A servo's motor drives this wheel through a 13-tooth brass pinion (module 0.3, 20°, profile shift +0.35) at 13.2 mm centre distance, with 12 N at the teeth at stall and about 2,340 rpm at full speed, reversing constantly. The wheel is carried by a hardened steel pinion whose ground stub, 4.03 mm in diameter, runs from z = 0 to a shoulder at z = 1.5 mm; the stub's end runs on a fixed pad at z = 0, a fixed floor lies at z = -0.2 and another wheel passes at z = 1.9. Greased, light, 30,000 a year.

88 teeth in all at this centre distance leave 75 for the wheel, with a shift of -0.35 to suit the pinion. That makes it 22.9 mm across, by far the larger of the pair, and it must reverse with the motor, so low inertia counts.

The load is small. With a 1.4 mm face, 12 N / (1.4 x 0.3) x a form factor of about 2.8 gives 80 MPa at the roots. Aluminium 7075-T6 carries that at a third of steel's weight. Bare aluminium teeth would wear, so they are hard anodised by 25 µm, and each is cut 0.025 mm thinner to leave room for the coat.

The bore is 4.00 mm, a 0.03 mm press on the stub, chamfered on the side where the stub enters. It is plugged while the wheel is anodised: a coat in it would close it to 3.975 mm and make the press 0.055 mm. Seated on the shoulder, the wheel spans z = 0.1 to 1.5. Only the steel stub touches the pad, and 0.3 mm to the floor and 0.4 mm to the wheel above stay free.

The part in build123d (millimetres):

```python
"""First wheel. z = 0 is its underside, 0.1 above the stub's end."""

import math
from typing import NamedTuple
from build123d import *

class Gear(NamedTuple):
    module: float
    teeth: int
    shift: float
    thinned: float  # the tooth's share of the backlash
    angle: float = 20  # pressure angle

    @property
    def pitch_r(self):
        return self.module * self.teeth / 2

    @property
    def tip_r(self):
        return self.pitch_r + self.module * (1 + self.shift)

    @property
    def root_r(self):
        return self.pitch_r - self.module * (1.25 - self.shift)


BARE, ANODISED = 0.03, 0.055  # anodised teeth are cut thinner by what the coat adds
WHEEL_1 = Gear(0.3, 75, -0.35, ANODISED)
PINION_1 = Gear(0.4, 12, 0.4, BARE)
PINION_2 = Gear(0.6, 10, 0.15, BARE, 25)
PINION_3 = Gear(0.8, 12, 0.25, BARE, 25)
WHEEL_1_Z = (35, 36.4)
WHEEL_BORE = {PINION_1: 4, PINION_2: 4.5, PINION_3: 7}
SMALL_CHAMFER = 0.15


def polar(r, angle):
    return r * math.cos(math.radians(angle)), r * math.sin(math.radians(angle))


def level(z):
    return Plane.XY.offset(z)


def height(span):
    return span[1] - span[0]


def turned(*profile):
    """A solid of revolution about z from its (radius, z) corners."""
    with BuildPart() as solid:
        with BuildSketch(Plane.XZ):
            Polygon(*profile, align=None)
        revolve(axis=Axis.Z)
    return solid.part


def half_tooth(gear, r):
    """Half the angle of a tooth at a radius: an involute above the base circle, radial below it."""
    involute = lambda a: math.tan(a) - a
    pressure = math.radians(gear.angle)
    base = gear.pitch_r * math.cos(pressure)
    thickness = gear.module * (math.pi / 2 + 2 * gear.shift * math.tan(pressure)) - gear.thinned
    return math.degrees(thickness / 2 / gear.pitch_r + involute(pressure) - involute(math.acos(base / max(r, base))))


def toothed(gear):
    """The gear's outline, a tooth on the x axis."""
    pitch, outside = 360 / gear.teeth, gear.tip_r + 0.1 * gear.module
    start = max(gear.root_r, gear.pitch_r * math.cos(math.radians(gear.angle)))
    radii = [start + (outside - start) * (k / 4) ** 1.5 for k in range(5)]
    edges = []
    for k in range(gear.teeth):
        at = lambda r, side, turn=k * pitch: polar(r, turn + side * half_tooth(gear, r))
        edges += [Edge.make_spline([Vector(at(r, side)) for r in radii]) for side in (-1, 1)]
        edges.append(Edge.make_line(at(outside, -1), at(outside, 1)))
        edges.append(Edge.make_three_point_arc(at(gear.root_r, 1), polar(gear.root_r, (k + 0.5) * pitch), at(gear.root_r, -1, (k + 1) * pitch)))
        if start > gear.root_r:
            edges += [Edge.make_line(at(gear.root_r, side), at(start, side)) for side in (-1, 1)]
    return Face(Wire(edges))


def disc_profile(gear, pinion, span):
    """The pinion goes in from the top."""
    r, bore, width, c = gear.tip_r, WHEEL_BORE[pinion] / 2, height(span), SMALL_CHAMFER
    return [(bore, 0), (r - c, 0), (r, c), (r, width - c), (r - c, width), (bore + c, width), (bore, width - c)]


blank = turned(*disc_profile(WHEEL_1, PINION_1, WHEEL_1_Z))
gear = WHEEL_1

box = blank.bounding_box()
with BuildPart() as cut:
    extrude(level(box.min.Z - 1) * toothed(gear), box.size.Z + 2, dir=(0, 0, 1))
    add(blank, mode=Mode.INTERSECT)

result = cut.part
```
